- Two upright steel plates, 25 mm thick, form the sides of a manipulator's head. This part holds them at their distance near the bottom.
- Inner faces: 174 mm apart, parallel.
- Each plate has a 17.5 mm hole on the part's axis. An M16 screw of class 10.9, 45 long, comes through it from outside and pulls with up to 119 kN.
- A 14 mm air hose passes close by, so the part should be slim: 40 mm across at most.
- Indoors, no motion.
- 40 a year, two in each machine.

What matters is the end face, which takes the screw's whole pull. A 30 mm bar with broken edges bears on the plate between 29 and 17.5 mm, an area of 420 mm2. At 119 kN that is 283 N/mm2, within the yield of S355. A 24 mm bar would leave 175 mm2 and be crushed at 680.

The length is 174, and both ends are faced in the lathe so that they lie square to the plates. A sawn end would touch on one edge and pull the plates out of parallel.

Each end is tapped M16 to a depth of 26. The screw reaches 20 mm past the plate, so it can't bottom before it clamps. The bar is zinc plated and otherwise plain.

The model, in build123d:

```python
"""Head tie."""

from build123d import *

G18, G14, G12 = 9.73, 13.16, 20.96  # pipe threads G1/8, G1/4 and G1/2, ISO 228
PITCH = {5: 0.8, 6: 1, 8: 1.25, 10: 1.5, 12: 1.75, 16: 2, G18: 0.907, G14: 1.337, G12: 1.814}
BREAK = 0.5  # chamfer on turned edges
HEAD_IN = 87
TIE_D = 30
DOWN = (Align.CENTER, Align.CENTER, Align.MAX)
FLIP = Rot(180, 0, 0)


def drilled(d, depth, *places):
    with Locations(*places):
        Cylinder(d / 2, depth, align=DOWN, mode=Mode.SUBTRACT)


def tapped(d, depth, *places):
    """Blind threads, with the tap drill's hole three pitches deeper."""
    drilled(d, depth, *places)
    drilled(round(d - PITCH[d], 1), depth + 3 * PITCH[d], *places)


def stepped(start, outside, inside=(), blends=()):
    """Half the section of a turned piece, its outer edges broken. A step is (diameter, to z), or (diameter, diameter, to z) for a cone; a blend is (z, radius) in a shoulder."""

    def side(steps):
        points, z = [], start
        for step in steps:
            points += [Vector(step[0] / 2, z), Vector(step[-2] / 2, step[-1])]
            z = step[-1]
        return [p for p, q in zip(points, [None] + points) if q is None or (p - q).length > 1e-6]

    loop, points = side(outside) + side(inside or [(0, outside[-1][-1])])[::-1], []
    for before, p, after in zip(loop[-1:] + loop, loop, loop[1:] + loop[:1]):
        a, b = p - before, after - p
        sharp = p.X > 0 and a.normalized().cross(b.normalized()).Z > 0.9 and min(a.length, b.length) > 1.9 * BREAK
        points += [p - a.normalized() * BREAK, p + b.normalized() * BREAK] if sharp else [p]
    with BuildSketch(Plane.XZ) as half:
        Polygon(*points, align=None)
        for z, radius in blends:
            root = min((p for p in side(outside) if p.Y == z), key=lambda p: p.X)
            fillet(half.vertices().sort_by_distance(root)[0], radius)
    return half.sketch


with BuildPart() as tie:
    revolve(stepped(-HEAD_IN, [(TIE_D, HEAD_IN)]), Axis.Z)
    tapped(16, 26, Pos(0, 0, HEAD_IN), FLIP * Pos(0, 0, HEAD_IN))

result = tie.part
```
